The link between a robot's shoulder and elbow bolts to two reducer outputs that face the same way, with axes 845 mm apart. Their faces are the datum, y = 0.

- Shoulder output: 144 mm across, 12 M10 on a 122 mm circle, a 10 mm clocking pin 44 mm off centre. Grease leaves through its centre.
- Elbow output: 98 mm across, 12 M8 on 80 mm, an 8 mm pin 26 mm off centre.
- A 48 mm buffer stands 146 mm below the shoulder axis, at y = 7 to 37. It must stop the link just beyond −125° and +90°. A similar one on the elbow strikes the link's sides.

Zeroing pins of 8 mm enter 128 mm above the shoulder axis and 98 mm above the elbow axis. Two cable looms and an air tube run inside. Shoulder torque peaks at 2,450 N m. Make 300 a year.

A hollow box resists bending and twist and shelters the cables, so the link is a cored sand casting in A356, heat-treated to T6.

It narrows from 216 mm at the shoulder to a 110 × 76 mm waist, as the moment falls toward the elbow. With 12 mm walls the waist has about 100 cm³ of section modulus. Even the full 2,450 N m would give only 25 MPa there.

The core stands on three openings. Those at the ends, 148 and 102 mm across, also let a driver reach the two screw circles. The third, 40 × 120 mm, lies in the middle of the side wall, where bending stress is low.

Shallow bores centre the link on both outputs, and the pins only clock it. The shoulder seat is 22 mm thick under its screws. An ear on the shoulder hub meets the buffer at the rear end of the swing; the side of the link meets it at the front. A groove and drilled ways lead the grease out.

The part in FreeCAD (millimetres):

```python
"""Upper arm. The origin lies on the shoulder axis, with z toward the elbow; the faces of both outputs, y = 0 in the brief, are at y = 122 here."""

import math
import FreeCAD as App
import Part
from FreeCAD import Vector

DRAFT = math.tan(math.radians(1.5))
STOCK = 3  # on the machined faces of castings
DOWEL_PRESS = 0.02
PITCH = {5: 0.8, 6: 1, 8: 1.25, 10: 1.5}
CLEAR = {5: 5.5, 6: 6.6, 8: 9, 10: 11}
X, Y = Vector(1, 0, 0), Vector(0, 1, 0)


def polar(r, angle, at=(0, 0)):
    return at[0] + r * math.cos(math.radians(angle)), at[1] + r * math.sin(math.radians(angle))


def circle_of(pcd, count, start=0, at=(0, 0)):
    return [polar(pcd / 2, start + 360 * k / count, at) for k in range(count)]


def corners(u, v, at=(0, 0)):
    return [(at[0] + a * u, at[1] + b * v) for a, b in ((-1, -1), (1, -1), (1, 1), (-1, 1))]


def rounded(u0, u1, v0, v1, r):
    return [(u0 + r, v0 + r, r), (u1 - r, v0 + r, r), (u1 - r, v1 - r, r), (u0 + r, v1 - r, r)]


def centred(w, h, r):
    return rounded(-w / 2, w / 2, -h / 2, h / 2, r)


def outline(circles, y, inset=0):
    """Arcs and their tangents, anticlockwise round circles (x, z, r); r is negative in a hollow."""
    circles = [(Vector(u, y, v), r - inset) for u, v, r in circles]
    if len(circles) == 1:
        return Part.Wire(Part.Circle(circles[0][0], Vector(0, -1, 0), circles[0][1]).toShape())
    pairs = list(zip(circles, circles[1:] + circles[:1]))
    normals = [math.atan2(q.z - p.z, q.x - p.x) - math.acos((r - s) / (q - p).Length) for (p, r), (q, s) in pairs]

    def on(centre, r, a):
        return centre + Vector(r * math.cos(a), 0, r * math.sin(a))

    edges = []
    for k, ((p, r), (q, s)) in enumerate(pairs):
        a, b = normals[k - 1], normals[k]
        sweep = (b - a) % math.tau if r > 0 else -((a - b) % math.tau)
        edges.append(Part.Arc(on(p, r, a), on(p, r, a + sweep / 2), on(p, r, b)).toShape())
        edges.append(Part.LineSegment(on(p, r, b), on(q, s, b)).toShape())
    return Part.Wire(edges)


def prism(circles, a, b, inset=0):
    return Part.Face(outline(circles, a, inset)).extrude(Vector(0, b - a, 0))


def drafted(circles, a, b, edge=0, top=None):
    """From the parting at a to b, narrowing by the draft or toward the outline top; the far edge is rounded."""
    far = outline(top, b) if top else outline(circles, b, DRAFT * abs(b - a))
    solid = Part.makeLoft([outline(circles, a), far], True, True)
    if not edge:
        return solid
    rim = [e for e in solid.Edges if abs(e.CenterOfMass.y - b) < 1e-4]
    return solid.makeFillet(edge, rim)


def rod(d, a, b, at=(0, 0)):
    return Part.makeCylinder(d / 2, abs(b - a), Vector(at[0], min(a, b), at[1]), Y)


def block(x0, x1, y0, y1, z0, z1):
    return Part.makeBox(x1 - x0, y1 - y0, z1 - z0, Vector(x0, y0, z0))


def bore(shape, d, a, b, at, lead):
    """A bore from its mouth at a to b, with a lead-in chamfer."""
    profile = [(0, a), (d / 2 + lead, a), (d / 2, a + lead), (d / 2, b), (0, b), (0, a)]
    face = Part.Face(Part.makePolygon([Vector(at[0] + r, y, at[1]) for r, y in profile]))
    return shape.cut(face.revolve(Vector(at[0], 0, at[1]), Y, 360))


def holes(shape, d, a, b, points):
    return shape.cut([rod(d, a, b, at) for at in points])


def dowel_holes(shape, d, mouth, floor, points):
    """Blind and reamed; the drill goes a little deeper."""
    shape = holes(shape, d, mouth, floor, points)
    return holes(shape, round(d - 0.2, 1), mouth, floor + math.copysign(0.5, floor - mouth), points)


def clearance(shape, d, sink, points):
    """The joint's clearance holes, with their counterbores."""
    seat = OUTPUT_Y + CARRIER_GRIP
    shape = holes(shape, CLEAR[d], OUTPUT_Y, seat + CARRIER_SUNK, points)
    return holes(shape, sink, seat, seat + CARRIER_SUNK, points)


def tapped(shape, d, depth, mouth, points):
    """Blind threads, drilled two and a half pitches deeper."""
    shape = holes(shape, d, mouth, mouth - depth, points)
    core = round(d - PITCH[d] + 0.001, 1)
    return holes(shape, core, mouth, mouth - depth - math.ceil(2.5 * PITCH[d]), points)


UPPER_ARM = 845

J2_REDUCER = {"out_z": 47, "out_d": 144, "out_pcd": 122, "out_screw": 10}
J3_REDUCER = {"out_d": 98, "out_pcd": 80, "out_screw": 8}
CARRIER_SCREWS = 12
CARRIER_GRIP, CARRIER_SUNK = 22, 6
J2_DOWEL, J3_DOWEL = (10, 24, -44), (8, 20, -26)  # diameter, length and x

GREASE_WAY = 6
J2_SEAT = 75
ZERO_PIN, J2_ZERO_Z, J3_ZERO_Z, ZERO_DEPTH = 8, 128, 98, 6  # at zero a pin passes from the turret into the upper arm, and another from this into the elbow
PORT_THREAD = 14
ARM_Y, ARM_PARTING, ARM_WALL = (130, 206), 168, 12
HUB_Y, OUTPUT_Y, HUB_WALL_Y, LID_Y, LID_T = 119, J2_SEAT + J2_REDUCER["out_z"], 147, 209, 3
WAIST_Z, WAIST_W, WAIST_R = 530, 110, 2550
ARM_SIDE = [(0, 0, 108), (WAIST_W / 2 + WAIST_R, WAIST_Z, -WAIST_R), (0, UPPER_ARM, 73), (-WAIST_W / 2 - WAIST_R, WAIST_Z, -WAIST_R)]
ARM_HEAD = [(0, UPPER_ARM, 86), (-56, 752, 8), (56, 752, 8)]
ARM_LIDS = {"Shoulder lid": (0, 148, 180), "Elbow lid": (UPPER_ARM, 102, 134)}  # z, opening, diameter
ARM_WINDOW_Z, ARM_WINDOW, WINDOW_LID = 430, (40, 120), (72, 152)
J2_SINK, J3_SINK = 21, 17
ARM_DOWELS = [(d, length, (x, z)) for (d, length, x), z in ((J2_DOWEL, 0), (J3_DOWEL, UPPER_ARM))]
EAR_ANGLE, EAR_Y = 16, 134  # the ear's flat side is radial
ARM_EAR = [(80, 6, 6), (154, 6, 6), (148, 26, 8), (100, 100, 8)]
ZERO_EAR = [(0, UPPER_ARM + J3_ZERO_Z, 13), (0, UPPER_ARM + 70, 24)]
ARM_GROOVE, ARM_PORT = (8, 4, 50), Vector(105, 139, 0)  # the grease leaves J2 by its centre and this groove: width, depth, length
ARM_PORT_DEPTH = ARM_PORT.x - ARM_GROOVE[2] + 5
LID_HOLES = corners(28, 45, (0, ARM_WINDOW_Z))
for z, opening, d in ARM_LIDS.values():
    LID_HOLES += circle_of((opening + d) / 2, 6, at=(0, z))
LID_SCREW, LID_SCREW_LENGTH = 5, 10
BREATHER_PLACE = Vector(77, ARM_PARTING + 4, UPPER_ARM - 30)
BREATHER_DEPTH = 28  # into the arm's hollow, which lids and glands shut; the grease rooms run sealed


def port(shape, place, depth):
    """A spot-faced M8 port for grease, and the way that is drilled on from it."""
    for d, a, b in ((15, 0, 8), (8, -PORT_THREAD, 0), (6.8, -depth, 0)):
        shape = shape.cut(Part.makeCylinder(d / 2, b - a, place + Vector(a, 0, 0), X))
    return shape


def upper_arm_pattern():
    pieces = [drafted(ARM_SIDE, ARM_PARTING, y, edge=7) for y in ARM_Y]
    pieces.append(drafted(ARM_HEAD, ARM_PARTING, HUB_Y - STOCK))
    pieces.append(drafted(ARM_HEAD, ARM_PARTING, ARM_Y[1] + 1, edge=5))
    pieces.append(drafted(ARM_EAR, ARM_PARTING, EAR_Y).rotated(Vector(0, 0, 0), Y, -EAR_ANGLE))
    pieces.append(drafted(ZERO_EAR, ARM_PARTING, HUB_Y - STOCK))
    pieces.append(drafted([(0, 0, 98)], ARM_Y[0] + 2, HUB_Y - STOCK, top=[(0, 0, 92)]))
    for z, opening, d in ARM_LIDS.values():
        pieces.append(drafted([(0, z, d / 2 + 4)], ARM_Y[1] - 2, LID_Y + STOCK, top=[(0, z, d / 2)]))
    window = drafted(centred(WINDOW_LID[0] + 6, WINDOW_LID[1] + 6, 23), ARM_Y[1] - 2, LID_Y + STOCK, top=centred(*WINDOW_LID, 20))
    pieces.append(window.translated(Vector(0, 0, ARM_WINDOW_Z)))
    pattern = pieces[0]
    for piece in pieces[1:]:
        pattern = pattern.fuse(piece)
    return pattern.removeSplitter()


def upper_arm_core():
    core = prism(ARM_SIDE, ARM_Y[0] + ARM_WALL, ARM_Y[1] - ARM_WALL, ARM_WALL)
    core = core.makeFillet(5, [e for e in core.Edges if abs(e.Vertexes[0].Y - e.Vertexes[-1].Y) < 1])
    for z, d in ((0, 200), (UPPER_ARM, 136)):
        core = core.cut(rod(d, ARM_Y[0], HUB_WALL_Y, (0, z)))
    for z, opening, d in ARM_LIDS.values():
        core = core.fuse(rod(opening, ARM_PARTING, LID_Y + STOCK, (0, z)))
    window = prism(centred(*ARM_WINDOW, 15), ARM_PARTING, LID_Y + STOCK)
    return core.fuse(window.translated(Vector(0, 0, ARM_WINDOW_Z))).removeSplitter()


arm = upper_arm_pattern().cut(upper_arm_core())
arm = arm.cut(block(-150, 150, 100, HUB_Y, -150, 1000))
arm = arm.cut(block(-150, 150, LID_Y, 230, -150, 1000))
for reducer, z, sink in ((J2_REDUCER, 0, J2_SINK), (J3_REDUCER, UPPER_ARM, J3_SINK)):
    arm = bore(arm, reducer["out_d"] + 0.04, HUB_Y, OUTPUT_Y, (0, z), 0.5)
    screws = circle_of(reducer["out_pcd"], CARRIER_SCREWS, 180 / CARRIER_SCREWS, (0, z))
    arm = clearance(arm, reducer["out_screw"], sink, screws)
for d, length, at in ARM_DOWELS:
    arm = dowel_holes(arm, d - DOWEL_PRESS, OUTPUT_Y, OUTPUT_Y + length / 2, [at])
arm = dowel_holes(arm, ZERO_PIN, ARM_Y[0] - 1, ARM_Y[0] + ZERO_DEPTH, [(0, J2_ZERO_Z)])
arm = arm.cut(rod(ZERO_PIN, HUB_Y - 5, ARM_PARTING + 1, (0, UPPER_ARM + J3_ZERO_Z)))
width, depth, length = ARM_GROOVE
arm = arm.cut(prism([(0, 0, width / 2), (length, 0, width / 2)], OUTPUT_Y, OUTPUT_Y + depth))
arm = arm.cut(rod(GREASE_WAY, OUTPUT_Y, ARM_PORT.y, (length, 0)))
arm = port(arm, ARM_PORT, ARM_PORT_DEPTH)
arm = tapped(arm, LID_SCREW, LID_SCREW_LENGTH - LID_T + math.ceil(1.5 * PITCH[LID_SCREW]), LID_Y, LID_HOLES)
arm = port(arm, BREATHER_PLACE, BREATHER_DEPTH)

result = arm.removeSplitter()
Part.show(result)
```
